Inside a servo motor, five loose leads must be kept away from the turning shaft and the live coil terminals. The part that does this stands on a ring-shaped connection board, 54 mm outside and 37.2 mm inside, whose rear face is zero. Pins project 0.5 mm from that face, and the coil terminals lie in front of it, down to the stack 7.7 mm away.

The housing's bore round it is 56.5 mm, and a brake's flat face, 51 mm across, stands at 6.55 mm. A rotor with a 35 mm bearing is passed through from behind. Three phase leads of 1.3 mm are soldered at radius 20.4, at 285°, 315° and 345°. Two 1 mm brake leads arrive at 35°, and all five leave through a window at 90°, the brake's toward 0°. The phases carry mains voltage and must lie apart from the brake's leads. The air may reach winding temperature, about 145 °C; 100,000 are needed a year.

The housing and the brake already form two sides of a space for the leads, so this part adds only the missing ones. It is moulded in PPS-GF40 for the heat beside the winding, with walls of about 0.8 mm.

A skirt reaches 6 mm forward round the terminals. At 56 mm across its edge it clears the housing by 0.25 mm a side. The floor lies 0.65 mm behind the board, clear of the 0.5 mm pins. A tube rises to 6 mm, 0.55 mm short of the brake, and keeps the leads off the shaft. Its bore narrows from 36 to 35.9 mm with the draft, so the 35 mm bearing still passes.

Two radial walls, at 84° and 0°, bound a sector for the brake's leads. The one at 84° divides the two groups right at the window. Ended on the flat of the floor, at radius 26.5, they would stop 1.7 mm short of the housing, and a phase lead of 1.3 mm could slip past to the brake's leads. Both therefore run out to radius 27.7, down onto the chamfered rim, which leaves a gap of about 0.6 mm. Round the brake a ring of 2.75 mm stays open to the rear, so the phase leads must be laid below the walls' tops before the brake goes in. Nothing holds them there when their pins are later pushed home and the slack goes back in, and a lead can still rise through the ring and over a wall, or pass the end of the one at 84° in the open window. Each brake lead must therefore also wear a class F glass sleeve, insulated for the mains, from the brake into the window; with a wall of 0.3 mm it is 1.6 mm thick and fits the ring. Three 1.8 mm holes let the phase leads down to their pads. The mould parts at the skirt's edge, and one core forms the whole inside and the bore.

The part in FreeCAD (millimetres):

```python
"""Lead guard. It stands on the connection board at z = 0: a skirt round the terminals, a floor over them, and a tube round the shaft."""

import math
import FreeCAD as App
import Part
from FreeCAD import Vector

LEAD_PAD_R, LEAD_PADS = 20.4, {"W": 285, "V": 315, "U": 345}  # over slots, where the joints stay clear of the coils' ends
GUARD_D, GUARD_BORE, GUARD_T, GUARD_CHAMFER = 56, 36, 0.8, 1.2
GUARD_SKIRT, GUARD_FLOOR, GUARD_H = 6, 0.65, 6  # from the board's rear face
GUARD_HOLE_D, GUARD_WALLS = 1.8, (84, 0)  # the two walls part the brake's leads from the phases
GUARD_WALL_R = 27.7  # so near the housing's bore that no lead slips past
MOULD_DRAFT = 1


def slope(angle):
    return math.tan(math.radians(angle))


def polar(r, angle):
    return (r * math.cos(math.radians(angle)), r * math.sin(math.radians(angle)))


def lead_pads():
    return [polar(LEAD_PAD_R, angle) for angle in LEAD_PADS.values()]


def half_section(*points):
    """A section to revolve about z, from its corners as (radius, z)."""
    corners = [Vector(r, 0, z) for r, z in points]
    return Part.Face(Part.makePolygon(corners + corners[:1]))


def rectangle(x1, x2, width, z):
    """A wire along x from x1 to x2, centred on y = 0."""
    y = width / 2
    return Part.makePolygon([Vector(x1, -y, z), Vector(x2, -y, z), Vector(x2, y, z), Vector(x1, y, z), Vector(x1, -y, z)])


def tapered_block(x1, x2, width, z, height, taper):
    """A block from a rectangle at z, drawn in on all four sides by the taper."""
    inset = abs(height) * slope(taper)
    start = rectangle(x1, x2, width, z)
    end = rectangle(x1 + inset, x2 - inset, width - 2 * inset, z + height)
    return Part.makeLoft([start, end], True, True)


def guard_inside():
    """From the skirt's edge over the board and up the bore, as (radius, z)."""
    lean, bore = slope(MOULD_DRAFT / 2), GUARD_BORE / 2
    skirt, corner = GUARD_D / 2 - GUARD_T, GUARD_CHAMFER - GUARD_T * (1 - slope(22.5))
    top = skirt - (GUARD_SKIRT + GUARD_FLOOR) * lean
    return [(skirt, -GUARD_SKIRT), (top, GUARD_FLOOR - corner), (top - corner, GUARD_FLOOR), (bore + GUARD_T + 0.2, GUARD_FLOOR), (bore + GUARD_T + 0.1, 0),
            (bore, 0), (bore - GUARD_H * lean, GUARD_H)]


lean, floor = slope(MOULD_DRAFT / 2), GUARD_FLOOR + GUARD_T
rim, tube = GUARD_D / 2 - (GUARD_SKIRT + floor) * lean, GUARD_BORE / 2 + GUARD_T
foot = GUARD_WALL_R - (rim - GUARD_CHAMFER) + 0.05  # a wall's reach over the chamfer, and a little more to sink into it

section = half_section(*guard_inside(), (tube, GUARD_H), (tube + GUARD_H * lean, floor), (rim - GUARD_CHAMFER, floor), (rim, floor - GUARD_CHAMFER),
                       (GUARD_D / 2, -GUARD_SKIRT))
guard = section.revolve(Vector(0, 0, 0), Vector(0, 0, 1), 360)

for angle in GUARD_WALLS:
    wall = tapered_block(tube - GUARD_T / 2, GUARD_WALL_R, GUARD_T + 0.2, floor, GUARD_H - floor, MOULD_DRAFT)
    # its outer end goes down onto the chamfer
    wall_foot = tapered_block(GUARD_WALL_R - foot, GUARD_WALL_R, GUARD_T + 0.2, floor, -foot, -MOULD_DRAFT)
    for block in (wall, wall_foot):
        guard = guard.fuse(block.rotated(Vector(0, 0, 0), Vector(0, 0, 1), angle))
guard = guard.removeSplitter()

for x, y in lead_pads():
    guard = guard.cut(Part.makeCylinder(GUARD_HOLE_D / 2, floor, Vector(x, y, 0)))

result = guard
Part.show(result)
```
